When a small camera drone noses into the ground, this piece protects the chin of its left aluminium cheek. Take the chin's front lower corner as datum: the chin runs 16.1 mm aft from there, sloping 31° downward, and then turns level. The cheek's inner face is 11 mm from the aircraft's centre plane, and its outer face runs from 14.4 mm at the front corner to 15.9 mm where the chin turns level. One M2 × 5 screw enters the chin at right angles, 8 mm from the front corner and 13.1 mm from the centre plane, and needs at least 2.5 mm of thread in the metal. The bottom plate begins 8.5 mm aft of the level turn. It sees grit, grass and scraping; 2,000 are needed a year.

This piece is there to be scraped, so it is tough and elastic: TPU, moulded in one shot.

A sole 2.2 mm thick covers the chin and leaves the 5 mm screw 2.8 mm of thread. At the back the sole follows the corner and lies for about 4 mm along the level underside, well short of the bottom plate. Both ends of the sole are sloped.

One screw alone would let the piece swing round. A fence about 1 mm thick therefore rises up to 2.9 mm along the cheek's outer face, 0.05 mm clear of it, and follows its slant. With the screw, it fixes the direction.

The screw passes a plain 2.2 mm hole, and its head lies on the sole. It stands 1.2 mm proud and will be scraped too. I accept that, because sinking the head would leave only about 1 mm of TPU under it.

CAD program (build123d, mm):

```python
"""Left skid."""

import functools
import math
from build123d import *

BOTTOM_T = 2
Z_BOTTOM = 8
Z_ARM = Z_BOTTOM + BOTTOM_T
M2_HOLE = 2.2
CHEEK_IN, CHEEK_OUT, CHEEK_NOSE_X, CHEEK_CREASE_Y = 11, 17, 14, -80
NOSE_TIP, CHIN_FRONT, CHIN_BACK = (-108.6, 29.6), (-104.8, 18.3), (-91, Z_ARM)
CHEEK_SLOPE = (CHEEK_OUT - CHEEK_NOSE_X) / (CHEEK_CREASE_Y - NOSE_TIP[0])
CHIN_ANGLE = math.degrees(math.atan2(CHIN_BACK[1] - CHIN_FRONT[1], CHIN_BACK[0] - CHIN_FRONT[0]))
CHIN_SCREW, SKID_T, SKID_WALL = (13.1, 8), 2.2, 1.1
SKID_SOLE = [(-1.2, 0), (-0.8, -SKID_T), (17, -SKID_T), (20.7, 0), (19.8, 2.2), (16.1, 0)]
SKID_FENCE = [(-1.2, 0), (-0.8, -SKID_T), (17, -SKID_T), (20.7, 0), (19.7, 2.5), (1.5, 2.9)]


def at_x(x):
    return Plane.YZ.offset(x)


def cheek_x(y):
    return min(CHEEK_OUT, CHEEK_OUT + (y - CHEEK_CREASE_Y) * CHEEK_SLOPE)


@functools.cache
def make_left_skid():
    """y runs aft along the chin, and z into the cheek."""
    def flank(gap):
        return Plane((cheek_x(CHIN_FRONT[0]) + gap, 0, 0), z_dir=(Rot(-CHIN_ANGLE, 0, 0) * Pos(1, -CHEEK_SLOPE, 0)).position)

    with BuildPart() as skid:
        with BuildSketch(at_x(CHEEK_IN)):
            Polygon(*SKID_FENCE, align=None)
        extrude(amount=8)
        split(bisect_by=flank(0.05), keep=Keep.TOP)
        with BuildSketch(at_x(CHEEK_IN - 0.3)):
            Polygon(*SKID_SOLE, align=None)
        extrude(amount=8)
        split(bisect_by=flank(SKID_WALL), keep=Keep.BOTTOM)
        with Locations(CHIN_SCREW):
            Hole(M2_HOLE / 2, SKID_T)
    return skid.part


result = make_left_skid()
```
